When a fan bay in an air shower's wall is open for service, a hand or a wiping cloth must not get into the fan's inlet, and this part bars the way without choking 600 m³/h. It lies on the flat flange of an inlet cone, 284 in diameter and flat outside radius 93, whose mouth narrows to a bore of 134; four M4 screws on a 270 circle, at 45 degrees from the vertical, pass through both, and the wheel's face is 36 behind the flange's outer side. The outer wall leaves 50 free in front of the flange, the air is dry, at 5 to 40 °C, and 480 are needed a year.

The guard is a flat disc of 284, like the flange it lies on, and shares that flange's four screws through 4.5 holes. It is laser-cut from galvanised sheet, 2 thick, which needs no further coating in dry air.

Eight ring-shaped slots, 8 wide at most, are parted by ribs of 3, and four spokes of 6 carry the ribs. The spokes point at the screws. Over the cone's mouth this leaves about 17,700 mm² open, against 14,100 in the 134 bore, so the narrowest place stays in the cone. The air passes the slots at 0.167 / 0.0177 = 9.4 m/s.

A slot of 8 stops a hand or a folded cloth. A thin finger can still enter, but behind a slot of over 6 and up to 8, ISO 13857 asks for 20 to the moving part, and the wheel is 36 behind. A slot of 9 would need 80, which is 44 more than there is. The fan still has to be switched off before anyone reaches into the bay; the guard is there for the day when that is forgotten.

The ribs must keep the slots from opening. A finger's push of 10 N on the one at radius 78, which runs free for 117 between two spokes, gives 10 × 117 / 8 / (3 × 2² / 6) = 73 MPa, while such soft sheet yields at about 250. Ribs of 2 in sheet 1 thick would come to about 440 MPa, so they would bend and the slots open.

The part in CadQuery (millimetres):

```python
"""Inlet guard."""

import math
import cadquery as cq

SHEET = 2
INLET_D = 284
INLET_PCD = 270
CLEAR = {3: 3.4, 4: 4.5, 5: 5.5, 6: 6.6, 8: 9, 10: 11}


def polar(r, angle):
    return r * math.cos(math.radians(angle)), r * math.sin(math.radians(angle))


def ring_of(d, count=4, start=45):
    return [polar(d / 2, start + 360 * k / count) for k in range(count)]


slot, web = 8, 3  # through a wider slot a finger could reach the wheel
piece = cq.Workplane("XY").circle(INLET_D / 2).extrude(SHEET)

spokes = (
    cq.Workplane("XY")
    .rect(INLET_D, 2 * web)
    .extrude(SHEET)
    .union(cq.Workplane("XY").rect(2 * web, INLET_D).extrude(SHEET))
    .rotate((0, 0, 0), (0, 0, 1), 45)
)
for r in range(99, 20, -slot - web):
    ring = cq.Workplane("XY").circle(r).circle(r - slot).extrude(SHEET)
    piece = piece.cut(ring.cut(spokes))

piece = (
    piece.faces(">Z")
    .workplane(origin=(0, 0, 0))
    .pushPoints(ring_of(INLET_PCD))
    .hole(CLEAR[4])
)

result = piece
```
